The ground-measuring lidar of a spraying drone has to hang below the nose, where it can see past the airframe. Please design what it hangs from.

Datum: aircraft centre line, y rearward, z up from the floor. The deck above is 3 mm aluminium with its underside at z 397. It has 4.5 mm holes at x 32.5, y −262 and −238, for M4 screws put in from above. The lidar weighs 0.15 kg. Its centre is at x 0, y −250, z 320, and it reaches from z 292 to 348. Its flat right side, at x 25, has M4 threads 8 mm deep at y −250, z 310 and 330. Keep the space under the lidar free.

Landing shocks reach about 10 g. It is rained on and splashed with crop chemicals. 2,000 a year.

The lidar needs a stiff post from deck to side face, with threads at the top and cross holes below. An extruded bar of 6061-T6 does this with little machining. Its section is 15 x 36 mm with rounded corners and has two screw ports running through it, 24 mm apart, as the deck's holes are. They are tapped M4, 10 mm deep, at the upper end only.

The bar is 105 mm long, from the deck to z 292, level with the lidar's underside. Centred at x 32.5, its 15 mm thickness just meets the lidar's side at x 25. Two 4.5 mm cross holes at z 310 and 330 take screws from the outer side.

At 10 g sideways the lidar pulls with 15 N, 77 mm below the deck: 1.13 N m. The bar itself weighs 0.14 kg and adds 14 N, 52.5 mm below the deck: 0.72 N m. The deck screws sit 7.5 mm from the bar's edge, so the 1.85 N m together put about 123 N on each. The bar is painted against the chemicals.

CAD program (CadQuery, mm):

```python
"""Lidar arm. x and y run from the bar's own middle, which stands at x 32.5, y -250 on the aircraft; z is up from the floor."""

import cadquery as cq

RAIL_FLANGE = 5
RAIL_BOTTOM = 392
DECK_Z = RAIL_BOTTOM + RAIL_FLANGE
LIDAR_ARM = (15, 36)
LIDAR_ARM_PITCH = 24
LIDAR_ARM_BOTTOM = 292
LIDAR_SCREW_ZS = (310, 330)
ALONG_X = "YZ"  # sketch in (y, z), height along x

arm = (
    cq.Workplane("XY", origin=(0, 0, LIDAR_ARM_BOTTOM))
    .rect(*LIDAR_ARM)
    .extrude(DECK_Z - LIDAR_ARM_BOTTOM)
    .edges("|Z")
    .fillet(5)
    .faces(">Z")
    .workplane(origin=(0, 0, DECK_Z))
    .pushPoints([(0, -LIDAR_ARM_PITCH / 2), (0, LIDAR_ARM_PITCH / 2)])
    .cboreHole(2 * 1.65, 4, 10)
)

screw_holes = (
    cq.Workplane(ALONG_X)
    .pushPoints([(0, z) for z in LIDAR_SCREW_ZS])
    .circle(4.5 / 2)
    .extrude(10, both=True)
)

result = arm.cut(screw_holes)
```
